Please design the pole that carries the boat's wind turbine. Datum is the top face of its stainless foot plate, which is 116 mm across with a 30 mm cable hole in the middle; the arch below it lies at −23 mm. The turbine's collar slips 55 mm down over the pole's top end and takes 48 to 50 mm outside diameter. The rotor axis then lies 125 mm above that end. The blades reach 575 mm from the axis, turn to every heading, and must pass at least 250 mm above the arch. A 10 mm cable runs down inside. Wind at 25 m/s and a 3 g shock together push with 520 N sideways at the rotor axis. Salt spray, no upkeep. Six a year.

The collar settles the diameter: standard 48.3 mm tube fits it as bought. I saw a length of 316 tube, which stands the spray without paint for the collar to chafe, and which welds to the stainless foot.

Length follows from the blades. At 732 mm the rotor axis stands 857 mm above the foot, and the lowest blade tip passes 305 mm above the arch. The least that would do is 677 mm.

The worst bending is at the foot: 520 N × 857 mm = 446 N m. With a 2.6 mm wall the section modulus is 4.05 cm³, so the stress is 110 MPa, against about 200 MPa yield for annealed 316. The 43 mm bore leaves the cable plenty of room. There are no holes or slots in the wall to weaken it. After welding the pole is passivated.

The model, in build123d:

```python
"""Turbine pole."""

from build123d import *

ARCH_TOP = 1985
PAD_T = 15
FOOT_T = 8
POLE_Z = ARCH_TOP + PAD_T + FOOT_T
TURBINE_POLE = (48.3, 2.6, 2740)
LOW, CUT = (Align.CENTER, Align.CENTER, Align.MIN), Mode.SUBTRACT


def rod(d, z0, z1, at=((0, 0),), mode=Mode.ADD):
    with Locations(*((x, y, z0) for x, y in at)):
        Cylinder(d / 2, z1 - z0, align=LOW, mode=mode)


def tube(d, wall, z0, z1):
    with BuildPart() as length:
        rod(d, z0, z1)
        rod(d - 2 * wall, z0, z1, mode=CUT)
    return length.part


result = tube(*TURBINE_POLE[:2], 0, TURBINE_POLE[2] - POLE_Z)
```
